Under a belt conveyor, each leg plugs into a holder fixed below a steel cross plate, so that the legs can be removed for transport.

- The leg is a coated square tube, 38.1 mm outside with 5 mm corner radii. It rises until it touches the cross plate.
- Two M8 bolts, 55 mm long under the head, cross leg and holder. They lie 31.7 and 79.7 mm below the plate, on the leg's centreline, and take lock nuts.
- The cross plate is 6.35 mm mild steel, 90 mm wide.
- Weight on each leg: 245 N.
- A push on the conveyor can bend the leg in its holder with 90 N·m, in the plane of the bolts.
- The holder is coated together with the plate, and the leg must still go in by hand.
- Four per conveyor, 600 a year.

The holder is a piece of the next larger square tube: 44.45 mm outside with a 2.8 mm wall, in S235. Sawing and two cross holes finish it, and it welds to the plate round its upper end. The inside measures 38.85 mm, which leaves 0.37 mm on each side of the leg for both coatings. The weld bead inside ordinary welded tube can stand higher than that and stop the leg, so the tube is ordered with its inner bead removed.

It is 100 mm long, so both bolts fit with 20 mm of tube below the lower one. The holes are 9 mm, through both walls. An M8 × 55 passes the 44.45 mm and leaves 10.5 mm for its lock nut.

The leg's weight goes straight into the plate; the bolts only keep the leg in. A sideways push acts along the bolts, so the leg bears on the holder's walls instead. At the weld the tube's modulus is 5.7 cm³, and 90 N·m gives 16 MPa, which S235 bears easily.

The part in FreeCAD (millimetres):

```python
"""Leg socket. Its open lower end is at z = 0; its upper end, at z = 100, meets the cross plate.
RAIL_LOW (the top of that plate) and SOCKET_BOLT_ZS are heights above the floor."""

import FreeCAD as App
import Part
from FreeCAD import Vector

TIE_T = 6.35
TUBE_R = 5
CLEAR = {2: 2.4, 3: 3.4, 4: 4.5, 5: 5.5, 6: 6.6, 8: 9, 12: 13.5}
RAIL_LOW = 543
SLEEVE = 44.45
LEG_SOCKET, SOCKET_BOLT_ZS = 100, (457, 505)


def rounded_bar(side, radius, length):
    """An upright square bar, centred on the z axis, with rounded corners."""
    bar = Part.makeBox(side, side, length, Vector(-side / 2, -side / 2, 0))
    upright = [e for e in bar.Edges if e.BoundBox.ZLength > length / 2]
    return bar.makeFillet(radius, upright)


def square_tube(side, wall, radius, length, holes):
    outer = rounded_bar(side, radius, length)
    inner = rounded_bar(side - 2 * wall, radius - wall, length)
    return outer.cut(inner).cut(holes)


def side_holes(side, heights, d, depth):
    """Holes drilled into an upright tube from its +x side; with the tube's full width as depth they pass both walls."""
    over = 1  # clearance beyond each end of the hole
    return [
        Part.makeCylinder(d / 2, depth + 2 * over, Vector(side / 2 + over, 0, z), Vector(-1, 0, 0))
        for z in heights
    ]


SLEEVE_WALL = 2.8
SOCKET_LOW = RAIL_LOW - TIE_T - LEG_SOCKET
LEG_SOCKET_HOLES = side_holes(SLEEVE, [z - SOCKET_LOW for z in SOCKET_BOLT_ZS], CLEAR[8], SLEEVE)

result = square_tube(SLEEVE, SLEEVE_WALL, TUBE_R, LEG_SOCKET, LEG_SOCKET_HOLES)
Part.show(result)
```
